Each arm of a toy drone gets a silver accent just inboard of its motor tower. One piece has to serve all four arms.

Datum: craft centre at the seam, x out along the arm.
- The arm is ABS and 20 mm wide here. Its top is 7.5 mm above the seam, and its flanks have corners 6.6 mm high 5 mm inside the edge and 1.8 mm high at the edge, rounded to radii of 16 and 2.5 mm.
- The motor axis is at x 109.4. A hood over the motor's leads reaches 8.6 mm inboard of it.
- Trim plates on the arm end at x 88.5.
- There are two 1.5 mm holes in the arm, at (94.7, ±5).
- It sees handling and the odd crash, no working load.
- There is no painting.
- Number needed: 400,000 a year.

The arm is symmetric at this place, so a band symmetric about the arm's axis fits all four and needs one mould. Silver ABS carries the colour and cements to the arm.

In plan the band is a slice of a ring about the motor axis, from radius 13 to 18, so it echoes the round tower. The inner radius stays 4.4 mm clear of the hood, and the outer one ends at x 91.4, short of the trim plates.

It is 19 mm wide on the 20 mm arm, so it wraps down both flanks and stops 0.5 mm from each edge. That leaves no lip overhanging the side to catch in a crash.

The plate is 1.1 mm thick and its underside is the arm's surface. Two pointed pegs, 1.2 mm thick, drop into the holes and keep it square while the cement sets.

The model, in CadQuery:

```python
"""Arm band."""

import math
import cadquery as cq

ROTOR_PITCH = 170
ARM = ROTOR_PITCH / math.sqrt(2)
DRAFT = 1
ARM_W = 20
SIDE_WAIST_R, END_WAIST_R = 67, 83
RIM_LEAN = math.tan(math.radians(2))
UPPER_FLANK = [(-6 * RIM_LEAN, -6), (1.8 * RIM_LEAN, 1.8, 2.5), (5, 6.6, 16), (14, 11.6)]
DECK = [(20, 10), (113, 6.9), (113, -2)]
BAND_T = 1.1
PEG_D = 1.3
BAND_RADII, BAND_W = (13, 18), 19  # about the motor; across the arm
BAND_PEGS = [(94.7, -5), (94.7, 5)]
MODULE = 0.3
PINION_TEETH = 9
WHEEL_TEETH = 63
CENTRES = MODULE * (PINION_TEETH + WHEEL_TEETH) / 2


def lean(height, angle=DRAFT):
    return abs(height) * math.tan(math.radians(angle))


def outline(corners, grow=0.0):
    """A wire through (x, y) or (x, y, corner radius), grown all round."""
    wire = cq.Wire.makePolygon([cq.Vector(*corner[:2]) for corner in corners], close=True)
    for x, y, *radius in corners:
        if radius:
            corner = min(wire.Vertices(), key=lambda v: math.hypot(v.X - x, v.Y - y))
            wire = wire.fillet2D(radius[0], [corner])
    return wire.offset2D(grow, "intersection")[0] if grow else wire


def flank(radius, grow):
    """What is cut away beside the arm: a section swept along the waist."""
    edge, tip = ARM_W / 2, 125
    section = outline([*UPPER_FLANK, (UPPER_FLANK[-1][0], 22), (-55, 22), (-55, UPPER_FLANK[0][1])], -grow)
    waist = (
        cq.Workplane("XY")
        .moveTo(tip, edge)
        .lineTo(edge + radius, edge)
        .tangentArcPoint((edge, edge + radius), relative=False)
        .wire()
    )
    start = cq.Plane(origin=(tip, edge, 0), xDir=(0, -1, 0), normal=(-1, 0, 0))
    return (
        cq.Workplane(start)
        .add(section.moved(start.location))
        .toPending()
        .sweep(waist, transition="transformed")
    )


def arm_skin(grow):
    """The upper airframe about its front right arm, which lies along +x."""
    (x0, z0), (x1, z1), (_, bottom) = DECK
    rise = grow / math.cos(math.atan2(z0 - z1, x1 - x0))
    return (
        cq.Workplane("YZ")
        .polyline([(x0, bottom), (x0, z0 + rise), (x1, z1 + rise), (x1, bottom)])
        .close()
        .revolve(360, (0, 0), (0, 1))
        .cut(flank(END_WAIST_R, grow))
        .cut(flank(SIDE_WAIST_R, grow).mirror("XZ"))
    )


def peg(x, y, seat):
    """It stands down from a face at that height, and has a pointed end."""
    r = (PEG_D - 0.1) / 2
    return (
        cq.Workplane("XZ", origin=(x, y, 0))
        .polyline([
            (0, seat - 2.2),
            (r - lean(0.4, 25), seat - 2.2),
            (r, seat - 1.8),
            (r + lean(2.5), seat + 0.7),
            (0, seat + 0.7),
        ])
        .close()
        .revolve(360, (0, 0), (0, 1))
    )


def overlay(plan, thick, pegs):
    """A plate that follows the arm's skin, with its pegs."""
    skin = arm_skin(0)
    plate = plan.intersect(arm_skin(thick)).cut(skin)
    for x, y in pegs:
        upright = cq.Edge.makeLine(cq.Vector(x, y, 0), cq.Vector(x, y, 14))
        seat = upright.intersect(skin.val()).BoundingBox().zmax
        plate = plate.union(peg(x, y, seat))
    return plate


def make_arm_band():
    centre = ARM - CENTRES
    plan = (
        cq.Workplane("XY", origin=(centre, 0, 0))
        .circle(BAND_RADII[1])
        .circle(BAND_RADII[0])
        .extrude(14)
        .intersect(
            cq.Workplane("XY", origin=(centre - 60, 0, 0))
            .box(60, BAND_W, 14, centered=(False, True, False))
        )
    )
    return overlay(plan, BAND_T, BAND_PEGS)


result = make_arm_band()
```
